The last piece on a servo motor is the cap over its encoder. Take the joint face as datum, z rearward, and angles from the direction in which the signal receptacle points.

In front is an adapter with a 74 mm bore, 7.5 mm deep, with an O-ring lead-in, and four M4 threads, 10 mm deep, on an 88 mm circle at 45°. The encoder is 58 mm across and reaches to z 26, with a plug on its back to z 34. Its lead needs a slack loop, out to 30 mm from the axis and up to z 60, so that it can be plugged in before the cap goes on.

The receptacle sits on the side at z 48, its seat 43 mm from the axis: 26 mm square flange, 19 mm hole, M2.5 on a 19.8 mm square. Expect coolant jets and no load but the cable's. Annual quantity 3,000.

A deep thin cup with a side opening suits die casting in A380, with one slide for the receptacle's hole.

The room inside narrows from 66.6 to 62.4 mm. That clears the encoder by over 3 mm all round and holds the lead's loop. The cup is 71 mm long with a 3 mm end, and its wall is 3.4 to 3.9 mm thick.

The screws lie outside the cup, so the front widens to a 100 mm collar, 18 mm long. Their seats are sunk to z 12, where an M4 x 20 enters the adapter by 8 mm. Pockets from the joint side keep the collar from being solid.

A pad is milled flat at 43 mm from the axis, with room for 5.6 mm of M2.5 thread. The slide also hollows the pad in front of the hole. The 73.92 mm spigot carries an O-ring groove. Fourteen ribs run along the outside, leaving the pad free.

CAD program (build123d, mm):

```python
"""Encoder housing."""

import math
from typing import NamedTuple
from build123d import *

STOCK, WEB = 0.5, 1.5  # machining stock on die castings, and the skin that is left in cored holes
DRAFT_IN = 3
EDGE = 0.5  # lead-in chamfers
SLIP = 0.08  # play of a spigot, off its diameter
SPIGOT_L = 7
GROOVE_W = 2.65
GROOVE_DEPTH = 1.5
GROOVE_LAND = 2.2
PITCH = {2.5: 0.45, 3: 0.5, 4: 0.7, 5: 0.8, 6: 1, 8: 1.25, 10: 1.5}
TAP_DRILL = {2.5: 2.05, 3: 2.5, 4: 3.3, 5: 4.2, 6: 5, 8: 6.8, 10: 8.5}
CLEARANCE = {2.5: 2.9, 3: 3.4, 4: 4.5, 5: 5.5, 8: 9}
PAD_W = 27
PAD_DEPTH = 15
CUP_REGISTER_D = 74
CUP_L = 71
CUP_R = (36.5, 34.5)
CUP_COLLAR_R, CUP_COLLAR_L = (50, 49), 18
CUP_RIBS, CUP_RIB_T, CUP_RIB_R, CUP_RIB_END = 16, 3, (44, 37), 63
CUP_ROOM_R, CUP_POCKET_R, CUP_DECK, CUP_END_T = (33.3, 31.2), (39.8, 45.7), 14.5, 3
CUP_PCD, CUP_SEAT_Z, CUP_SEAT_W, CUP_SCREW_ANGLE = 88, 12, 8.6, 45
ENCODER_PAD_R, ENCODER_PAD_Z = 43, 48
SIGNAL_HOLES = 19.8
SIGNAL_HOLE_D = 19
UP = (0, 0, 1)
ON_BASE = (Align.CENTER, Align.CENTER, Align.MIN)
HANGING = (Align.CENTER, Align.CENTER, Align.MAX)


def polar(r, angle):
    return r * math.cos(math.radians(angle)), r * math.sin(math.radians(angle))


def bolt_circle(pcd, count, start, z):
    return [(*polar(pcd / 2, start + k * 360 / count), z) for k in range(count)]


def square(pitch):
    return [(i * pitch / 2, j * pitch / 2) for i, j in ((1, 1), (-1, 1), (-1, -1), (1, -1))]


class Holes(NamedTuple):
    at: list  # the mouths
    along: tuple  # into the metal
    d: float
    depth: float
    tap: float = 0
    tap_depth: float = 0
    sink: float = 0  # diameter of a 90 degree countersink
    through: bool = False
    fine: float = 0  # a pitch that isn't the coarse one

    @property
    def pitch(self):
        return self.fine or PITCH[self.tap]


def tapped(at, along, size, length, depth=None, through=False):
    return Holes(at, along, TAP_DRILL[size], depth or length + 3 * PITCH[size], size, length, 0, through)


def plain(at, along, d, depth, sink=0):
    return Holes(at, along, d, depth, sink=sink, through=True)


def pad_holes(r, z):
    return tapped([(x, r, z + dz) for x, dz in square(SIGNAL_HOLES)], (0, -1, 0), 2.5, 5.6, 6.6)


CUP_HOLES = plain(bolt_circle(CUP_PCD, 4, CUP_SCREW_ANGLE, 0), UP, CLEARANCE[4], CUP_SEAT_Z)
SIGNAL_THREADS = pad_holes(ENCODER_PAD_R, ENCODER_PAD_Z)


def spigot(register_d, outer_r, face=0, way=-1):
    """A spigot that stands out from a joint face, from its tip to the face's rim."""
    r, tip = (register_d - SLIP) / 2, face + way * SPIGOT_L
    return [(r - EDGE, tip), (r, tip - way * EDGE), (r, face), (outer_r, face)]


def ring_groove(register_d, face=0, way=-1):
    """Root radius and flanks of the O-ring groove in a spigot."""
    return (register_d / 2 - GROOVE_DEPTH, *sorted((face + way * GROOVE_LAND, face + way * (GROOVE_LAND + GROOVE_W))))


CUP_SPIGOT = spigot(CUP_REGISTER_D, CUP_COLLAR_R[0] + 2)


def outline(points, plane=Plane.XY):
    """A closed outline; a third number rounds that corner."""
    with BuildSketch(plane) as sketch:
        Polygon(*[p[:2] for p in points], align=None)
        for x, y, radius in (p for p in points if len(p) == 3):
            fillet(sketch.vertices().sort_by_distance((x, y, 0))[0], radius)
    return sketch.sketch


def revolved(points, mode=Mode.ADD):
    revolve(outline(points, Plane.XZ), Axis.Z, mode=mode)


def turn_off(contour, z):
    """Takes away what lies between a contour and the level z."""
    revolved([*contour, (contour[-1][0], z), (contour[0][0], z)], Mode.SUBTRACT)


def groove(r, z0, z1):
    revolved([(r, z0), (r + 4, z0), (r + 4, z1), (r, z1)], Mode.SUBTRACT)


def drill(*patterns):
    for holes in patterns:
        r, mouth = holes.d / 2, max(holes.sink, holes.tap, holes.d) / 2
        wall = [(mouth, 0), (r, mouth - r)] if holes.sink else [(mouth, 0), (mouth, holes.tap_depth), (r, holes.tap_depth)]
        wall = wall[:2] if holes.tap_depth == holes.depth else wall[:1 if mouth == r else 3] + [(r, holes.depth)]
        with BuildPart(mode=Mode.PRIVATE) as hole:
            revolved([(0, 0), *wall, (0, holes.depth)])
        with Locations(*[Plane(origin=p, z_dir=holes.along) for p in holes.at]):
            add(hole.part, mode=Mode.SUBTRACT)


def cored(holes, depth, d=None):
    """Tapered leads for a hole pattern, made by pins in the die."""
    r = (d or holes.d - 0.3) / 2
    with Locations(*[Plane(origin=Vector(p) - Vector(holes.along) * STOCK, z_dir=holes.along) for p in holes.at]):
        Cone(r, r - 0.16 * math.sqrt(depth + STOCK), depth + STOCK, align=ON_BASE, mode=Mode.SUBTRACT)


def drafted(sketch, height, draft):
    """A boss or core that rises from a sketch (or hangs from it, for a negative height) and narrows as it goes."""
    with BuildPart() as part:
        for face in sketch.faces():
            face = face if face.normal_at().Z * height > 0 else -face
            extrude(face, amount=abs(height), taper=draft)
    return part.part


def radial_slot(r0, r1, width, z):
    """A slot outline along x, its ends centred at r0 and r1."""
    with BuildSketch(Plane.XY.offset(z)) as sketch:
        with Locations(((r0 + r1) / 2, 0)):
            SlotCenterToCenter(r1 - r0, width)
    return sketch.sketch


def rounded_plate(width, length, radius, at=(0, 0, 0)):
    with BuildSketch(Plane(origin=at)) as sketch:
        RectangleRounded(width, length, radius)
    return sketch.sketch


def around(feature, count, start=0, mode=Mode.ADD):
    with PolarLocations(0, count, start):
        add(feature, mode=mode)


def tube(outer_d, inner_d, length, z=0, mode=Mode.ADD):
    revolved([(inner_d / 2, z), (outer_d / 2, z), (outer_d / 2, z + length), (inner_d / 2, z + length)], mode)


def receptacle_seat(r, z):
    """The milled pad of a signal receptacle, with its hole."""
    with Locations(Plane(origin=(0, r, z), x_dir=(1, 0, 0), z_dir=(0, 1, 0))):
        Box(PAD_W + 4, PAD_W + 4, 3, align=ON_BASE, mode=Mode.SUBTRACT)
        Cylinder(SIGNAL_HOLE_D / 2, PAD_DEPTH, align=HANGING, mode=Mode.SUBTRACT)


def pad_cores():
    """What a slide leaves hollow in the encoder housing's pad: a lead for the receptacle's hole, and a pocket in front of it."""
    top = ENCODER_PAD_R + 3
    with BuildPart() as cores:
        with Locations(Plane(origin=(0, top, ENCODER_PAD_Z), x_dir=(1, 0, 0), z_dir=(0, -1, 0))):
            Cone(SIGNAL_HOLE_D / 2 - 0.3, SIGNAL_HOLE_D / 2 - 1, top - CUP_R[1], align=ON_BASE)
        with BuildSketch(Plane.XZ.offset(-top)):
            with Locations((0, CUP_COLLAR_L + 9)):
                RectangleRounded(PAD_W - 4, 15, 2.5)
        extrude(amount=top - CUP_R[0], taper=DRAFT_IN)
    return cores.part


def cup_rib():
    deck, radii = CUP_DECK, CUP_RIB_R
    with BuildPart() as rib:
        extrude(outline([(CUP_R[1] - 1, deck + 1), (radii[0] + 0.3, deck + 1), (radii[1], CUP_RIB_END, 5), (CUP_R[1] - 1, CUP_L - 2)],
                        Plane.XZ), CUP_RIB_T, both=True)
        extrude(outline([(-CUP_RIB_T / 2 - 0.5, deck), (CUP_RIB_T / 2 + 0.5, deck), (CUP_RIB_T / 2 - 0.5, CUP_L), (0.5 - CUP_RIB_T / 2, CUP_L)],
                        Plane.YZ), CUP_COLLAR_R[0], mode=Mode.INTERSECT)
    return rib.part


def encoder_housing_casting():
    tip, deck, (inner, outer) = -SPIGOT_L - STOCK, CUP_DECK, CUP_POCKET_R
    pad_r, rib = ENCODER_PAD_R + STOCK, cup_rib()
    with BuildPart() as casting:
        revolved([(0, tip), (CUP_REGISTER_D / 2 + STOCK, tip), (CUP_REGISTER_D / 2 + 0.8, -STOCK), (inner - 0.8, -STOCK), (inner, deck, 1.5),
                  (outer, deck, 1.5), (outer + 0.8, -STOCK), (CUP_COLLAR_R[0], -STOCK), (CUP_COLLAR_R[1], CUP_COLLAR_L, 1.5),
                  (CUP_R[0], CUP_COLLAR_L, 2), (CUP_R[1], CUP_L, 3), (0, CUP_L)])
        with Locations(*[Rot(0, 0, 90 + (k + 0.5) * 360 / CUP_RIBS) for k in range(1, CUP_RIBS - 1)]):
            add(rib)
        add(drafted(rounded_plate(PAD_W + 1, 18, 2, (0, pad_r - 8.1, deck + 1)), ENCODER_PAD_Z + PAD_W / 2 - deck - 1, 1))
        with BuildPart(mode=Mode.PRIVATE) as bosses:
            around(drafted(radial_slot(CUP_PCD / 2 - 2, CUP_COLLAR_R[0], CUP_SEAT_W + 4, deck + 1), -deck - 1 - STOCK, DRAFT_IN), 4, CUP_SCREW_ANGLE)
            tube(2 * CUP_COLLAR_R[1] - 3, 2 * CUP_R[0] - 2, CUP_COLLAR_L + 1, -1, Mode.INTERSECT)
        add(bosses.part)
        seat = drafted(radial_slot(CUP_PCD / 2, CUP_COLLAR_R[0] + 5, CUP_SEAT_W, CUP_COLLAR_L + 2), CUP_SEAT_Z - CUP_COLLAR_L - 2, DRAFT_IN)
        around(seat, 4, CUP_SCREW_ANGLE, Mode.SUBTRACT)
        revolved([(0, tip), (CUP_ROOM_R[0], tip), (CUP_ROOM_R[1], CUP_L - CUP_END_T, 2), (0, CUP_L - CUP_END_T)], Mode.SUBTRACT)
        add(pad_cores(), mode=Mode.SUBTRACT)
        cored(CUP_HOLES, CUP_SEAT_Z - WEB)
    return casting.part


with BuildPart() as housing:
    add(encoder_housing_casting())
    turn_off([(0, -SPIGOT_L), *CUP_SPIGOT], -SPIGOT_L - 2)
    groove(*ring_groove(CUP_REGISTER_D))
    receptacle_seat(ENCODER_PAD_R, ENCODER_PAD_Z)
    drill(CUP_HOLES, SIGNAL_THREADS)

result = housing.part
```
